Main body of a prosthetic forearm, 50 a year, worn against sweat. Datum: centre of the wrist end; x forward, z to the thumb side, y to the palm side. The service side faces 30° from −z toward +y; "depth" runs that way from the axis.

- Wrist ring: 45 mm outside, x −51 to 0. Behind it a 41 mm plate, to x −53, carries its 16 mm motor at depth −12.5, back to x −113.
- Limb socket: oval, 62.6 (y) x 67.4 mm at x −228, domed end at −169, axis at y 3.3, z 2.1. The elbow turns about z at x −233. Behind x −239 the socket's two ears stay free and spring 3.2 mm outward.
- Lid: joint plane at depth 13.2, 1.4° deeper rearward; M2.5 screws at x −168 and −58.5.
- Battery: 70 x 35 x 13 mm, centred at x −132, depth 3 to 16, on 1.5 mm of hook-and-loop tape.
- Board: M2 screws 51 x 27 mm apart, centred at x −91.5, depth −3.5.
- Lamp: 14 x 2.2 mm, under a 24 mm lens, x −198, radius 32.5, 20.5° from −y toward z.

Stay within 85 mm across. Pull, wrist to socket: 900 N.

Fifty shells a year, curved all over and full of seats, don't repay a mould. I print it in PA12 from powder and paint it with the seats masked.

Round the hollow the wall is 2.2 mm. Where the lid leaves the section open, about 240 mm² remain, so 900 N gives 3.8 MPa before bending. The open section's centroid lies 9 mm off the pull, which adds about 5 MPa at the joint's edges: 9 MPa in all, a fifth of what printed PA12 bears.

Over the socket's seat the wall thins toward the rear edge, near x −247, on the thumb side and opposite, with only the socket's free ears behind it. So the domed end starts at x −284, which leaves at least 1.4 mm; from −276 it would leave about 0.9 mm.

The ring gets a 45.2 mm bore, 51 mm deep and open toward the lid, with a shoulder behind it; the 0.1 mm a side is for glue. The socket's seat has the same gap. The shell is solid behind x −216, and forward of that within 7 mm of its rear edge, which gives the socket a bonding rim as far back as its ears. That edge is scooped out on the palm side, where the upper arm folds in.

Inside, a 2 mm deck on two ribs carries the battery. Posts take heat-set inserts for the board, and webbed bosses take those of the lid. The bore behind the ring ends at x −55, just clear of the two front bosses, which leaves 1.5 mm before their inserts; run on to −56, it would cut into them and leave 0.7 mm. The lamp sits in a stepped pocket with a 24.3 mm mouth for a lens and a small hole for its lead.

CAD program (CadQuery, mm):

```python
"""Forearm shell."""

import math
import cadquery as cq

BELLY_TURN = 30  # the belly cover faces down and toward the body
FOREARM = [(-284, -35.5, 36.5, -33.6, 37.8, 2.05, 1), (-222, -37, 37, -34, 38, 2.1, 1), (-198, -36, 37, -34, 39, 2.1, 1), (-168, -34, 36, -32, 38.5, 2.1, 1), (-140, -31, 33, -29, 35, 2.1, 1),
           (-113, -29, 30, -26, 31, 2.1, 1), (-75, -26.5, 27, -25, 27, 2.1, 0.5), (-35, -25, 25, -25, 25, 2.05, 0), (0, -24.5, 24.5, -24.5, 24.5, 2, 0)]
ELBOW_DOME, ARM_WALL = 36, 2.2  # the dome starts far enough back to leave 1.4 over the socket's seat
SEAM_DEPTH = 13.2
SEAM_SLOPE = 1.4
BELLY_EDGE = [(-206, -60), (-206, -6), (-193, 10), (-186, 60)]  # the belly cover's rear edge on the seam's plane; it goes round the crook of the elbow
BELLY_SCREWS = [(-168, 24.5), (-168, -23), (-58.5, 15.5), (-58.5, -15.5)]
ARM_ROOM = (-216, -54)
LAMP_X, LAMP_UP, LAMP_D, LAMP_SEAT = -198, 20.5, 24, 32.5  # degrees above the back of the arm; the seat's distance from the axis
LED_D, LED_T = 14, 2.2
SOCKET_AXIS, GLUE_GAP = (3.3, 2.1), 0.1
LIMB = [(-228, 29.3, 31.7, 2), (-218, 29.3, 31, 2), (-205, 28.7, 29, 2), (-192, 27, 26.5, 2), (-171, 23.5, 22.5, 2)]
EARS = [(-264, 29.3, 30.5, 2), (-253, 28.8, 28.8, 2.5), (-247, 28.8, 28, 2.5), (-241, 28.9, 29.6, 2.4), (-235, 29.3, 31.7, 2)]  # they close to 56 mm behind the condyles and hang the arm on them
SOCKET_DOME = 13
RIM_BOND = 7
SHELL_RIM = [(-269, -45), (-253, -20, 30), (-246, 12.5, 7)]
SCOOP = [(-231, 14.5, 30), (-209, 19, 15), (-200, 27, 15), (-192, 45)]  # for the crook of the elbow: it clears a 70 mm upper arm at a right angle
DECK = (-162, -122)
DECK_Z = -1.5
DECK_RIBS = (-156, -137)
DRIVER_X = -91.5
DRIVER_Z = 3.5
DRIVER_SCREWS = [(x, y) for x in (-25.5, 25.5) for y in (13.5, -13.5)]
RING_D = 45
RING_LENGTH = 51
RING_BORE = 41.5


def section(x, y0, y1, z0, z1, n, mid):
    """The outline across X at x: y0 to y1 wide at height mid, z0 to z1 high. n, above and below: 2 an ellipse, 6 nearly square."""
    y, half, count, edges = (y0 + y1) / 2, (y1 - y0) / 2, 8, []
    for high, power in zip((z1 - mid, z0 - mid), n):
        fine = []
        for k in range(401):
            t = k * math.pi / 400
            across = y + half * math.copysign(abs(math.cos(t)) ** (2 / power), math.cos(t))
            rise = abs(math.sin(t)) ** (2 / power) if 0 < k < 400 else 0
            fine.append(cq.Vector(x, across, mid + high * rise))
        run = [0]
        for a, b in zip(fine, fine[1:]):
            run.append(run[-1] + (b - a).Length)
        points, i = [fine[0]], 0
        for k in range(1, count):
            s = run[-1] * k / count
            while run[i + 1] <= s:
                i += 1
            points.append(fine[i] + (fine[i + 1] - fine[i]) * ((s - run[i]) / (run[i + 1] - run[i])))
        points.append(fine[-1])
        ways = [cq.Vector(0, 0, way * high).normalized() * (run[-1] / count) for way in (1, -1)]
        edges.append(cq.Edge.makeSpline(points, tangents=ways, parameters=list(range(count + 1)), scale=False))
    return cq.Wire.assembleEdges(edges)


def dome(row, depth):
    """Rows that close an end over depth."""
    x, y0, y1, z0, z1, n, mid = row
    y = (y0 + y1) / 2
    return [(x + depth * (1 - math.sqrt(1 - f * f)), y + (y0 - y) * f, y + (y1 - y) * f, mid + (z0 - mid) * f, mid + (z1 - mid) * f, n, mid) for f in (0.15, 0.3, 0.45, 0.6, 0.7, 0.8, 0.87, 0.93, 0.97, 1)]


def even(rows, count):
    """Rows at even steps, on curves that pass through the given ones and never overshoot them."""
    flat = [(*r[:5], *(r[5] if isinstance(r[5], tuple) else (r[5], r[5])), r[6]) for r in rows]
    steps = [math.hypot(b[0] - a[0], max(abs(v - u) for u, v in zip(a[1:5], b[1:5]))) for a, b in zip(flat, flat[1:])]
    rates = [[(v - u) / h for u, v in zip(a, b)] for a, b, h in zip(flat, flat[1:], steps)]
    slopes = [rates[0], *([2 * p * q / (p + q) if p * q > 0 else 0 for p, q in zip(a, b)] for a, b in zip(rates, rates[1:])), rates[-1]]
    out = []
    for i in range(count):
        s, k = i * sum(steps) / (count - 1), 0
        while k < len(steps) - 1 and s > steps[k]:
            s, k = s - steps[k], k + 1
        t, h = s / steps[k], steps[k]
        r = [(1 + 2 * t) * (1 - t) ** 2 * a + t * (1 - t) ** 2 * h * p + t * t * (3 - 2 * t) * b + t * t * (t - 1) * h * q for a, b, p, q in zip(flat[k], flat[k + 1], slopes[k], slopes[k + 1])]
        out.append((*r[:5], (r[5], r[6]), r[7]))
    return out


def body(rows, wall=0, start=0, end=0, count=16):
    """A smooth solid along X through rows; start and end: depth of a dome there. With wall: the room inside, which runs 1 past both ends."""
    if wall:
        near = [(rows[max(k - 1, 0)], rows[min(k + 1, len(rows) - 1)]) for k in range(len(rows))]
        rows = [(r[0], *(r[i] + wall * math.hypot(1, (b[i] - a[i]) / (b[0] - a[0])) * (1 if i % 2 else -1) for i in range(1, 5)), *r[5:]) for r, (a, b) in zip(rows, near)]
        rows = [(rows[0][0] - 1, *rows[0][1:]), *rows[1:-1], (rows[-1][0] + 1, *rows[-1][1:])]
    rows = [*(dome(rows[0], start) if start else rows[:1]), *rows[1:-1], *(dome(rows[-1], -end)[::-1] if end else rows[-1:])]
    return cq.Workplane(obj=cq.Solid.makeLoft([section(*r) for r in even(rows, count)]))


def row(x, half, z0, z1, n, y=0):
    return (x, y - half, y + half, z0, z1, n, (z0 + z1) / 2)


def shift(x, y, z):
    return cq.Location((x, y, z))


def turn(axis, angle):
    return cq.Location((0, 0, 0), axis, angle)


def placed(tool, frame):
    """The tool, moved from the origin into a frame."""
    return cq.Workplane(obj=tool.val().moved(frame))


BELLY_FRAME = turn((1, 0, 0), BELLY_TURN)
SEAM = BELLY_FRAME * shift(0, 0, -SEAM_DEPTH) * turn((0, 1, 0), -SEAM_SLOPE)
LAMP = shift(LAMP_X, 0, 0) * turn((1, 0, 0), 90 - LAMP_UP) * shift(0, 0, LAMP_SEAT)
DRIVER = BELLY_FRAME * shift(DRIVER_X, 0, DRIVER_Z) * turn((1, 0, 0), 180)


def rounded_outline(corners):
    """A wire through (x, y) or (x, y, corner radius)."""
    outline = cq.Wire.makePolygon([cq.Vector(*c[:2]) for c in corners], close=True)
    for x, y, *radius in corners:
        if radius:
            corner = min(outline.Vertices(), key=lambda v: math.hypot(v.X - x, v.Y - y))
            outline = outline.fillet2D(radius[0], [corner])
    return outline


def belly_side():
    """All that lies beyond the seam."""
    side = cq.Workplane("XY").polyline([(90, 60), *BELLY_EDGE[::-1], (90, -60)]).close().extrude(-60)
    return placed(side, SEAM)


def socket_room(more):
    """The socket's outside, run straight out at the rear: it slides in, and its ears have room."""
    rows = [(EARS[0][0] - 2, *LIMB[0][1:]), *LIMB]
    (y, z), grown = SOCKET_AXIS, [(x, wide + wall + more, high + wall + more) for x, wide, high, wall in rows]
    end = rows[-1][3] + more
    grown[-1] = (grown[-1][0] + end, *grown[-1][1:])
    return body([row(x, wide, z - high, z + high, 2, y) for x, wide, high in grown], end=SOCKET_DOME + end, count=40)


def elbow_trim(rim, more=0):
    """All that is cut away behind a rim and in the crook of the elbow."""
    plan = rounded_outline([(-300, -45), *rim, *SCOOP, (-300, 45)])
    if more:
        plan = plan.offset2D(more, "arc")[0]
    return cq.Workplane(obj=plan).toPending().extrude(50, both=True)


def ring_seat():
    """The bore of the lamination ring, its shoulder and the way on for the motor plate, which ends clear of the front bosses."""
    bore, on = RING_D / 2 + GLUE_GAP, RING_BORE / 2 + 0.4
    return (
        cq.Workplane("XZ")
        .polyline([(0, 1), (bore + 1.4, 1), (bore, -0.4), (bore, -RING_LENGTH), (on, -RING_LENGTH), (on, ARM_ROOM[1] - 1), (0, ARM_ROOM[1] - 1)])
        .close()
        .revolve(360, (0, 0, 0), (0, 1, 0))
        .rotate((0, 0, 0), (0, 1, 0), 90)
    )


def cover_bosses(height):
    """Bosses of the belly cover's screws, each with a web to the wall; they stand on the seam's plane."""
    spots = [(x, y + math.copysign(10, y)) for x, y in BELLY_SCREWS]
    return placed(cq.Workplane("XY").pushPoints(spots).slot2D(20 + 6.6, 6.6, 90).extrude(height), SEAM)


bosses, belly, limb, seat = cover_bosses(7), belly_side(), socket_room(GLUE_GAP), ring_seat()
trim, rim = elbow_trim(SHELL_RIM), elbow_trim(SHELL_RIM, RIM_BOND)

lamp_seat = cq.Workplane("XY").circle(LAMP_D / 2 + 2).extrude(12)
driver_posts = cq.Workplane("XY").pushPoints(DRIVER_SCREWS).circle(3).extrude(-40)
deck_ribs = cq.Workplane("XY").pushPoints([(x, 0) for x in DECK_RIBS]).rect(2, 24).extrude(45)
deck = cq.Workplane("XY").center(sum(DECK) / 2, 0).rect(DECK[1] - DECK[0], 26).extrude(2)  # deck for the battery
deck_frame = BELLY_FRAME * shift(0, 0, DECK_Z)
room = (
    body(FOREARM[1:], ARM_WALL, count=22)
    .intersect(cq.Workplane("XY").box(ARM_ROOM[1] - ARM_ROOM[0], 100, 100).translate((sum(ARM_ROOM) / 2, 0, 0)))
    .cut(bosses)
    .cut(rim)
    .cut(placed(lamp_seat, LAMP * shift(0, 0, -LED_T - 1.5)))
    .cut(placed(driver_posts, DRIVER))
    .cut(placed(deck_ribs, deck_frame))
    .cut(placed(deck, deck_frame))
)

shell = body(FOREARM, start=ELBOW_DOME, count=28)
for tool in (trim, room, belly, limb, seat):
    shell = shell.cut(tool)

lamp = cq.Workplane("XY").circle(LAMP_D / 2 + 0.15).extrude(10)
led = cq.Workplane("XY").circle(LED_D / 2 + 0.15).extrude(LED_T + 0.2, both=True)
lead = cq.Workplane("XY").center(LED_D / 2 - 2.2, 0).circle(2).extrude(5, both=True)  # for the lamp's lead
belly_inserts = cq.Workplane("XY").pushPoints(BELLY_SCREWS).circle(3.5 / 2).extrude(11 / 2, both=True)  # for M2.5 inserts
driver_inserts = cq.Workplane("XY").pushPoints(DRIVER_SCREWS).circle(3 / 2).extrude(-6)  # for M2 inserts
shell = (
    shell.cut(placed(lamp, LAMP))
    .cut(placed(led, LAMP))
    .cut(placed(lead, LAMP))
    .cut(placed(belly_inserts, SEAM))
    .cut(placed(driver_inserts, DRIVER))
)

result = shell
```
